Guide for a sprung lock pin in a lift-off vial rack. Axis vertical; z = 0 on the lower plate's top face.

- Lower plate: 3 mm thick, hole 11.2 mm. Upper plate: underside at z 16. Other spacers hold the two plates at this distance.
- Pin: 8 mm shank, head 10 mm across and 2 mm thick. In use the head's underside rides at z 6 to 8.5. With the rack off the machine, it must stop at z 2.
- Spring: 9 mm outside, on the head, pushing against the upper plate with about 2 N.
- The plates' edge runs 8.5 mm from the axis. Nothing may stand out past it.
- Side load: the pin keeps a floor ring of about 0.9 kg, with 0.7 kg of vials on it, from turning while the rack is carried.
- Handled daily, in a laboratory.
- One per rack, 250 a year.

The plates' edge is 8.5 mm away, so I make the body 15 mm across, which stays 1 mm inside. It is 16 mm high and stands between the plates like another spacer, so it needs no screw. An 11 mm spigot, 2.8 mm long, locates it in the lower plate without reaching through.

Inside, an 8.2 mm bore guides the pin, and a 10.2 mm counterbore from the top takes head and spring. The counterbore stops at z 2, and that ledge is the pin's end stop. The bore runs on through the spigot, which gives 4.8 mm of guidance close to where the side load acts.

The thinnest wall is 1.4 mm, at the spigot. That is sound in 6061-T6 aluminium, turned from bar, and the black anodising gives the pin a hard surface to slide on. The counterbore has a lead-in, so head and spring drop in from above before the upper plate goes on.

The part in FreeCAD (millimetres):

```python
"""Lock housing. Stands between the two plates like a spacer, and stops the pin with its foot level with the floor ring's underside. The origin is its shoulder, on the lower plate's top face.
In the names below, the lower ring is the floor ring, the middle ring is the lower plate, and the top ring is the upper plate."""

import FreeCAD as App
import Part
from FreeCAD import Vector

LEAD_IN = 0.5
LOWER_RING_T = 4
MIDDLE_RING_T = 3
TOP_RING_T = 2
RING_RISE = 18
SPACER_D = 15
LOCK_D = 8
LOCK_HEAD = (10, 2)
LOCK_SPIGOT = 11
LOCK_PLAY = 0.2
LOCK_SPRING = dict(wire=0.5, outer=9, active_coils=4, free_length=16, fitted_length=8)


def drill(shape, place, d, depth):
    """A hole down from a place on a face that looks up."""
    return shape.cut(Part.makeCylinder(d / 2, depth, place - Vector(0, 0, depth)))


def countersink(shape, place, d, hole):
    depth = (d - hole) / 2
    return shape.cut(Part.makeCone(hole / 2, d / 2, depth, place - Vector(0, 0, depth)))


def seat(shape, place, d, depth):
    """A fitting bore with a lead-in."""
    return countersink(drill(shape, place, d, depth), place, d + 2 * LEAD_IN, d)


r, spigot, low, high = SPACER_D / 2, LOCK_SPIGOT / 2, 0.2 - MIDDLE_RING_T, RING_RISE - TOP_RING_T
chamfer = 0.3
profile = Part.makePolygon([
    Vector(0, 0, low),
    Vector(spigot - chamfer, 0, low),
    Vector(spigot, 0, low + chamfer),
    Vector(spigot, 0, 0),
    Vector(r - chamfer, 0, 0),
    Vector(r, 0, chamfer),
    Vector(r, 0, high - chamfer),
    Vector(r - chamfer, 0, high),
    Vector(0, 0, high),
    Vector(0, 0, low),
])
housing = Part.Face(profile).revolve(Vector(0, 0, 0), Vector(0, 0, 1), 360)

top = Vector(0, 0, high)
housing = drill(housing, top, LOCK_D + LOCK_PLAY, high - low)
housing = seat(housing, top, LOCK_HEAD[0] + LOCK_PLAY, LOCK_SPRING["fitted_length"] + LOCK_HEAD[1] + LOWER_RING_T)

result = housing.removeSplitter()
Part.show(result)
```
